Design the moving handle that works the pump of a hydraulic hand crimper. Positions are from its pivot: "out" is away from the tool's axis, which lies 49.5 mm inward, and "down" is toward the grips.

- Pivot: a fixed lug 11 mm thick. Plunger: a head 11 mm thick, its pin 4 mm inward and 20 mm down when closed. The plunger moves straight in and out; an upright slot in its head, 8.2 × 9.2 mm, takes up the pin's arc. Both pins are Ø7.95, with 17.8 mm between their circlips.
- Swing: 24° outward from closed.
- The pump's gland ends 34 mm from the tool's axis and must be cleared.
- Hand load: 400 N, 225 mm down. With the plunger bottomed, its pin carries 400 × 225 / 20 = 4.5 kN.
- A soft grip, 103 mm long and Ø33 at its rims, is pushed over the lower end. The fixed grip is also Ø33 and lies on the tool's axis. At least 40 mm must stay between them when closed.
- Rain, dust, -10 to +50 °C; gloved hands.
- 5,000 a year.

Finger room sets the shape. A straight lever below the pivot would leave only about 20 mm between the grips, so this one bends outward in an S and leaves about 48 mm.

It is a channel pressed from 2.5 mm S355 and powder coated. The open side faces the tool, so lug and plunger head sit between its walls and each pin is held at both ends. The channel is 17 mm wide outside and 12 mm inside, which gives the 11 mm parts 0.5 mm a side.

Bending is greatest at the plunger's pin: 400 N × 205 mm = 82 N m. The channel is deepest there, about 27 mm, and 21 mm deep at the grip. The pin presses on two walls with 4,500 / (2 × 2.5 × 8) = 113 MPa.

Both bends in the back have a 100 mm radius, because tighter ones would stretch and crumple the walls more. The Ø8 holes are made after pressing, so that they line up. They are plugged for the powder coating: even 0.06 mm of coat would narrow them to 7.88 mm, too small for the Ø7.95 pins.

The model, in build123d:

```python
"""Lever. A pressed channel, open toward the tool."""

import math
from build123d import *

LUG_Z = 29
PUMP_Z = 9
PIVOT_X = 49.5
WRIST_X = 45.5
EYE = 8
LEVER_W, LEVER_T, LEVER_R = 17, 2.5, 4
BACK_X, BACK_LEAN, NOSE_Z, KNEE_Z = 13.5, 3.5, 10.5, -74
HEEL_X, HEEL_Z, GRIP_LEAN, TAIL_Z = 42.5, -138, 1.5, -270
BACK_R, LEVER_DEEP = 100, 21
LEVER_EDGE = [(-10, 10, 9.5), (-9.5, -10, 6), (-14.5, -19, 12), (-3, -40, 20), (0, -78, BACK_R)]  # x, z, radius


def lean(degrees):
    return math.tan(math.radians(degrees))


WRIST = (WRIST_X - PIVOT_X, PUMP_Z - LUG_Z)
TAIL_X = HEEL_X + (HEEL_Z - TAIL_Z) * lean(GRIP_LEAN)


def channel(offset, reach, past=0):
    """The room that the lever's back, moved in by offset, sweeps; it reaches toward the tool and runs past both ends."""
    nose, tail = (BACK_X - (NOSE_Z + past) * lean(BACK_LEAN), 0, NOSE_Z + past), (TAIL_X + past * lean(GRIP_LEAN), 0, TAIL_Z - past)
    with BuildPart() as room:
        with BuildLine() as back:
            FilletPolyline(nose, (BACK_X - KNEE_Z * lean(BACK_LEAN), 0, KNEE_Z), (HEEL_X, 0, HEEL_Z), tail, radius=BACK_R)
        start = Plane(nose, x_dir=(0, 1, 0), z_dir=(-lean(BACK_LEAN), 0, 1))
        with BuildSketch(start) as section, Locations((0, offset)):
            Rectangle(LEVER_W - 2 * offset, reach - offset, align=(Align.CENTER, Align.MIN))
            fillet(section.vertices().group_by(Axis.Y)[0], LEVER_R + LEVER_T - offset)
        sweep(path=back.wire())
    return room.part


edge = [*LEVER_EDGE, (HEEL_X - LEVER_DEEP, HEEL_Z, BACK_R)]
with BuildPart() as lever:
    add(channel(0, 2 * LEVER_DEEP, 5))
    add(channel(LEVER_T, 3 * LEVER_DEEP, 10), mode=Mode.SUBTRACT)
    with BuildSketch(Plane.XZ) as side:
        Polygon((TAIL_X + 5, NOSE_Z + 1), *[(x, z) for x, z, _ in edge], (TAIL_X - LEVER_DEEP, TAIL_Z), (TAIL_X + 5, TAIL_Z), align=None)
        for x, z, radius in edge:
            fillet(side.vertices().sort_by_distance((x, z))[0], radius)
        with Locations((0, 0), WRIST):
            Circle(EYE / 2, mode=Mode.SUBTRACT)
    extrude(amount=LEVER_W, both=True, mode=Mode.INTERSECT)

result = lever.part
```
